The base of a turbomolecular pump carries its spindle, turbine, motor and ports. Heights (mm) are from the motor joint; angles run anticlockwise from above.
- Spindle sleeve: 39.8 across, from −1 to 71, floating 0.1 endways on O-rings at 2, 35.5 and 66. Cap: four M3, 48 circle.
- Stator rings: 143 bore, standing at 65.
- Housing: 148 bore, from 55.8 up, six M5, 160 circle.
- Motor housing: 66 bore, four M4, 82 circle.
- Outlet stub, for the turbine's gas: M30 × 1, 28 nose, at 240°, height 38.
- Purge stub: M14 × 1, 12 nose, at 307.5°, height 42.
- Purge gas must reach the gap between the upper two O-rings, room air that between the lower two.
- Feedthrough: 28 flange, at 180°, height 27, wired to the motor through a grommet in a 12 bore. Its socket, 38 square, is held by two M4 at opposite corners of a 30 square.
- Earth screw: M3, behind the feedthrough.
- Thermistor: 3 × 12, from 2 to 14, at 210° on a 50 circle, wired to the feedthrough.
- Breather plug, for the room air: M8 × 1, at 342°, height 7.5.
- Water: aluminium G1/4 nozzles, 15 l/h, 7 bar, removing 285 W.
- 1,000 a year.

The base must pass 285 W to the water, so it is aluminium 6061-T6, which conducts about ten times as well as stainless steel. With aluminium nozzles, the water also meets only one metal. An 8 mm cross bore passes 6 mm from the spindle bore. At 15 l/h the water takes 15/3,600 × 4,190 = 17 W/K, so it warms by 16 K.

The part is turned, then milled and bored on five axes. Housing spigot, ring step (142.92 mm) and spindle bore (40 mm) are cut in one chucking, because step and bore centre the rotor in the stators. The body's top stops at 55, 0.8 mm under the housing, so the screws clamp the stator rings first.

A ring channel 11 mm deep collects the gas. The outlet bore lies wholly below its floor, so a 26 mm sump joins them. Where purge gas and room air enter the spindle bore, ramped undercuts 0.9 mm deep let the O-rings pass the holes' edges untouched.

The part in FreeCAD (millimetres):

```python
"""Base."""

import math
import FreeCAD as App
import Part
from FreeCAD import Vector

EDGE = 0.4  # broken edges
PLAY, WIDE_PLAY = 0.05, 0.08  # off the diameter of a spigot, and of one over 100
LEAD_IN_W, LEAD_IN_H = 0.9, 2  # of a bore that takes an O-ring
PORT_LEAD_IN_H = 1.5  # from the core of a stub's thread to its sealing bore
BASE_Z = 48  # height of the motor joint, the part's z = 0, over the pump's floor; the other _Z values and the ports' z count from that floor too
BASE_H = 55
BODY_D = 172
HOUSING_BORE = 148
BODY_BOLTS = (160, 6, 30)  # circle, count, first angle
JACKS, JACK_THREAD = (BODY_BOLTS[0], 2, 100), 10  # two housing screws, run into these threads in the base, push the housing off its seal


class KF:
    def __init__(self, neck, bore, angle, z, seat_r, spot_d):
        self.neck, self.bore, self.angle = neck, bore, angle
        self.z, self.seat_r, self.spot_d = z, seat_r, spot_d


OUTLET = KF(28, 23, 240, 86, 84, 35)  # KF25
PURGE = KF(12, 4, 307.5, 90, 85, 21)  # KF10
PORT_REACH = 100
STUB_THREAD = (10.5, 25)  # from the flange's face
STUB_PITCH = 1
STUB_L = 34
GLAND = {1.5: (1.15, 2), 2: (1.5, 2.6), 3: (2.3, 4)}
STACK_Z = 113
RING_STEP_D = 143
RING_STEP_H = 1.8
SPINDLE_BORE, LEDGE_D, BOSS_D = 40, 33, 56
CHANNEL_D, CHANNEL_Z, SUMP_R, SUMP_D, SUMP_Z = 138, 102, 50, 26, 74
MAIN_SEAL_Z = 108
PILOT_D, PILOT_H = 66, 3  # the base's spigot in the motor housing
DAMPER_BORE_D, DAMPER_STEP_D, DAMPER_STEP_L = 2.5, 6, 42
PROBE_ANGLE, PROBE_R, PROBE_D, PROBE_L = 210, 25, 3, 12
POCKET_D, POCKET_L = PROBE_D + 0.1, PROBE_L - 1  # the thermistor stands out of its pocket, so that its leads touch no edge
LEAD_R, LEAD_Z, LEAD_RISER_D, LEAD_BORE_D = 27, 71, 8, 10  # the edge where riser and bore meet is deburred
WIRING_D, WIRING_L, EARTH_Y = 20.1, 44, 6  # that room takes the slack for soldering; the earth screw stands in its floor
GROMMET_D = 12
GROMMET_L = 5
DUCT_W = 6
DUCT_H = 6
WATER_Z, WATER_D, WATER_SPOT_D, NOZZLE_SPOT_D = 84, 8, 20, 26
G14_D = 13.157
G14_CORE = 11.8
G14_TAP_H = 13
NOZZLES = ((70, 70, -38), (120, 84, 0))
CROSS_ANGLE, CROSS_OFFSET, CROSS_SEAT, CROSS_L = -20, 30, 72, 108
PLUG_ANGLE, PLUG_Z, PLUG_SEAT_R, PLUG_SPOT_D = 342, 55.5, 82.5, 12.5
SOCKET_ANGLE, SOCKET_Z, SOCKET_SEAT_R = 180, 75, 83.5
SOCKET_W = 38
SOCKET_SCREW = 15
SOCKET_SCREWS = [(-SOCKET_SCREW, SOCKET_SCREW), (SOCKET_SCREW, -SOCKET_SCREW)]
HEADER_D = 28
HEADER_T = 4
HEADER_NECK_D = 20
HEADER_GLAND = (HEADER_NECK_D + 2 * GLAND[2][0], HEADER_T + LEAD_IN_H + GLAND[2][1])  # seals radially
MOTOR_BOLTS = (82, 4, 60)
SLEEVE_Z = 47
SLEEVE_H = 72
SLEEVE_FLOAT = 0.1
UNDERCUTS = ((PLUG_Z, DAMPER_BORE_D + 0.5), (PURGE.z, PURGE.bore + 0.5))  # height, width: the rings pass the cross holes without touching them
CAP_Z = SLEEVE_Z + SLEEVE_H + SLEEVE_FLOAT
CAP_BOLTS = (48, 4, 45)


class Tap:
    def __init__(self, d, depth, core, drilled):
        self.d, self.depth, self.core, self.drilled = d, depth, core, drilled


BODY_TAP = Tap(5, 12, 4.2, 15)
MOTOR_TAP = Tap(4, 12, 3.3, 14.5)
SOCKET_TAP = Tap(4, 9, 3.3, 11.5)
M3_TAP = Tap(3, 8, 2.5, 10)
PLUG_TAP = Tap(8, 9, 7, 11)
WATER_TAP = Tap(G14_D, G14_TAP_H, G14_CORE, G14_TAP_H + 3)
CLEAR = {3: 3.4, 4: 4.5, 5: 5.5, 6: 6.6}
HEAD_ROOM = {4: 8, 5: 9.5}
BODY_SINK = 6


def outline(*corners):
    """Half section of a turned piece through (radius, height) corners; a third number chamfers the corner."""
    points = []
    for before, (r, z, *cut), after in zip(corners[-1:] + corners, corners, corners[1:] + corners):
        here = Vector(r, 0, z)
        if cut:
            for other in (before, after):
                points.append(here + (Vector(other[0], 0, other[1]) - here).normalize() * cut[0])
        else:
            points.append(here)
    return Part.Face(Part.makePolygon(points + points[:1]))


def groove(inner_d, outer_d, z, width):
    """Corners of a groove in a half section, centred on z."""
    low, high = z - width / 2, z + width / 2
    return [(outer_d / 2, low), (inner_d / 2, low), (inner_d / 2, high), (outer_d / 2, high)]


def ramped(d, root, z, width):
    """Corners of a shallow groove in a bore, centred on z, with a ramp at each side."""
    return [(d / 2, z - width / 2 - LEAD_IN_H), (root / 2, z - width / 2), (root / 2, z + width / 2), (d / 2, z + width / 2 + LEAD_IN_H)]


def sink(*steps):
    """A hole of (diameter, depth) steps, down from the origin."""
    return [Part.makeCylinder(d / 2, depth, Vector(0, 0, -depth)) for d, depth in steps]


def tapped(tap):
    return sink((tap.core, tap.drilled), (tap.d, tap.depth))


def drill_point(d, depth):
    return [Part.makeCone(0, d / 2, 0.3 * d, Vector(0, 0, -depth - 0.3 * d))]


def lead_in(d, wide, long, depth):
    """A cone that leads an O-ring into a bore, from that depth under the origin."""
    return [Part.makeCone(d / 2, d / 2 + wide, long, Vector(0, 0, -depth - long))]


def spot_face(d):
    return [Part.makeCylinder(d / 2, 20)]


def drill(body, places, tools):
    """Cut the tools out of the body at each of the places."""
    for place in places:
        for tool in tools:
            body = body.cut(tool.transformed(place.toMatrix()))
    return body


def pos(x, y, z=0):
    return App.Placement(Vector(x, y, z), App.Rotation())


def turned(angle):
    return App.Placement(Vector(0, 0, 0), App.Rotation(Vector(0, 0, 1), angle))


def radial(angle, z, r, offset=0):
    """A place on the body's side: its z points outward and its y up."""
    outward = App.Rotation(Vector(1, 0, 0), 90) * App.Rotation(Vector(0, 1, 0), 90)
    return turned(angle) * App.Placement(Vector(r, offset, z), outward)


def circle(pattern, z=0, flip=False):
    """The places on a bolt circle; flipped ones look down."""
    d, count, first = pattern
    facing = App.Rotation(Vector(1, 0, 0), 180 if flip else 0)
    return [turned(first + 360 * k / count) * App.Placement(Vector(d / 2, 0, z), facing) for k in range(count)]


def nozzle_bore_l(angle, seat, offset):
    """From a nozzle's seat to the middle of the cross bore."""
    between = math.radians(angle - CROSS_ANGLE)
    return seat + (offset * math.cos(between) - CROSS_OFFSET) / math.sin(between)


def stub_thread_d(kf):
    return kf.neck + 2 * STUB_PITCH


def stub_tap(kf):
    depth = STUB_THREAD[1] + 1.5 * STUB_PITCH - PORT_REACH + kf.seat_r
    return Tap(stub_thread_d(kf), depth, stub_thread_d(kf) - STUB_PITCH, depth + 1.5 * STUB_PITCH)


RISER_MOUTH = circle((2 * LEAD_R, 1, SOCKET_ANGLE), -PILOT_H, flip=True)[0]
POCKET_MOUTH = circle((2 * PROBE_R, 1, PROBE_ANGLE), DUCT_H - PILOT_H, flip=True)[0]

stack, boss, floor, ledge = (z - BASE_Z for z in (STACK_Z, CAP_Z, CHANNEL_Z, SLEEVE_Z))
spigot, step, pilot = (HOUSING_BORE - WIDE_PLAY) / 2, (RING_STEP_D - WIDE_PLAY) / 2, (PILOT_D - PLAY) / 2
seal_groove = groove(HOUSING_BORE - 2 * GLAND[3][0], 2 * spigot, MAIN_SEAL_Z - BASE_Z, GLAND[3][1])
undercuts = []
for z, width in UNDERCUTS:
    undercuts += ramped(SPINDLE_BORE, SPINDLE_BORE + 2 * LEAD_IN_W, z - BASE_Z, width)
section = outline(
    (LEDGE_D / 2, -PILOT_H, EDGE), (pilot, -PILOT_H, EDGE), (pilot, 0), (BODY_D / 2, 0, EDGE), (BODY_D / 2, BASE_H, EDGE), (spigot, BASE_H),
    *seal_groove,
    (spigot, stack - RING_STEP_H, EDGE), (step, stack - RING_STEP_H), (step, stack, EDGE), (CHANNEL_D / 2, stack), (CHANNEL_D / 2, floor),
    (BOSS_D / 2, floor), (BOSS_D / 2, boss, EDGE), (SPINDLE_BORE / 2 + LEAD_IN_W, boss), (SPINDLE_BORE / 2, boss - LEAD_IN_H),
    *reversed(undercuts),
    (SPINDLE_BORE / 2, ledge), (LEDGE_D / 2, ledge))
base = section.revolve(Vector(0, 0, 0), Vector(0, 0, 1), 360)

base = drill(base, circle(BODY_BOLTS, flip=True), sink((CLEAR[5], BASE_H), (HEAD_ROOM[5], BODY_SINK)))
base = drill(base, circle(JACKS, flip=True), sink((BODY_TAP.d, BASE_H), (CLEAR[5], BASE_H - JACK_THREAD), (HEAD_ROOM[5], BODY_SINK)))
base = drill(base, circle(MOTOR_BOLTS, flip=True), tapped(MOTOR_TAP))
base = drill(base, circle(CAP_BOLTS, boss), tapped(M3_TAP))

# the ring channel drains through a sump to the outlet
base = drill(base, circle((2 * SUMP_R, 1, OUTLET.angle), floor), sink((SUMP_D, CHANNEL_Z - SUMP_Z)))

# purge gas enters between the upper two damping rings, room air between the lower two
for kf, end_r in ((OUTLET, SUMP_R), (PURGE, LEDGE_D / 2)):
    base = drill(base, [radial(kf.angle, kf.z - BASE_Z, kf.seat_r)],
                 spot_face(kf.spot_d)
                 + sink((kf.bore, kf.seat_r - end_r), (kf.neck, STUB_L - PORT_REACH + kf.seat_r))
                 + tapped(stub_tap(kf))
                 + lead_in(kf.neck, STUB_PITCH / 2, PORT_LEAD_IN_H, stub_tap(kf).drilled))
base = drill(base, [radial(PLUG_ANGLE, PLUG_Z - BASE_Z, PLUG_SEAT_R)],
             spot_face(PLUG_SPOT_D)
             + sink((DAMPER_STEP_D, DAMPER_STEP_L), (DAMPER_BORE_D, PLUG_SEAT_R - LEDGE_D / 2))
             + drill_point(DAMPER_STEP_D, DAMPER_STEP_L)
             + tapped(PLUG_TAP))

# water: a cross bore passes the spindle and joins the two nozzles
base = drill(base, [radial(CROSS_ANGLE, WATER_Z - BASE_Z, CROSS_SEAT, CROSS_OFFSET)],
             spot_face(WATER_SPOT_D)
             + sink((WATER_D, CROSS_L))
             + drill_point(WATER_D, CROSS_L)
             + tapped(WATER_TAP))
for angle, *seat in NOZZLES:
    base = drill(base, [radial(angle, WATER_Z - BASE_Z, *seat)],
                 spot_face(NOZZLE_SPOT_D)
                 + sink((WATER_D - 1, nozzle_bore_l(angle, *seat)))
                 + drill_point(WATER_D - 1, nozzle_bore_l(angle, *seat))
                 + tapped(WATER_TAP))

# the socket's flat, the feedthrough's seat and the way of the leads
seat = radial(SOCKET_ANGLE, SOCKET_Z - BASE_Z, SOCKET_SEAT_R)
flat = Part.makeBox(SOCKET_W + 10, SOCKET_W + 1, 5, Vector(-(SOCKET_W + 10) / 2, -(SOCKET_W + 1) / 2, 0))
flat = flat.makeFillet(3, [e for e in flat.Edges if e.BoundBox.ZLength > 4])
base = drill(base, [seat],
             [flat]
             + sink((WIRING_D, WIRING_L), HEADER_GLAND, (HEADER_D + 0.2, HEADER_T))
             + lead_in(HEADER_GLAND[0], LEAD_IN_W, LEAD_IN_H, HEADER_T))
base = drill(base, [seat * pos(0, LEAD_Z - SOCKET_Z)], sink((LEAD_BORE_D, SOCKET_SEAT_R - LEAD_R), (GROMMET_D, WIRING_L + GROMMET_L)))
base = drill(base, [seat * pos(0, EARTH_Y, -WIRING_L)], tapped(M3_TAP))
base = drill(base, [seat * pos(x, y) for x, y in SOCKET_SCREWS], tapped(SOCKET_TAP))
for mouth, d, deep in ((RISER_MOUTH, LEAD_RISER_D, LEAD_Z - BASE_Z + PILOT_H), (POCKET_MOUTH, POCKET_D, POCKET_L)):
    base = drill(base, [mouth], sink((d, deep)) + lead_in(d, EDGE, EDGE, 0))

start, end = (Vector(mouth.Base.x, mouth.Base.y, -PILOT_H) for mouth in (RISER_MOUTH, POCKET_MOUTH))
along = (end - start).normalize() * (DUCT_W / 2)
across = Vector(-along.y, along.x, 0)
duct = Part.Wire([
    Part.LineSegment(start + across, end + across).toShape(),
    Part.Arc(end + across, end + along, end - across).toShape(),
    Part.LineSegment(end - across, start - across).toShape(),
    Part.Arc(start - across, start - along, start + across).toShape(),
])
base = base.cut(Part.Face(duct).extrude(Vector(0, 0, DUCT_H)))

result = base.removeSplitter()
Part.show(result)
```
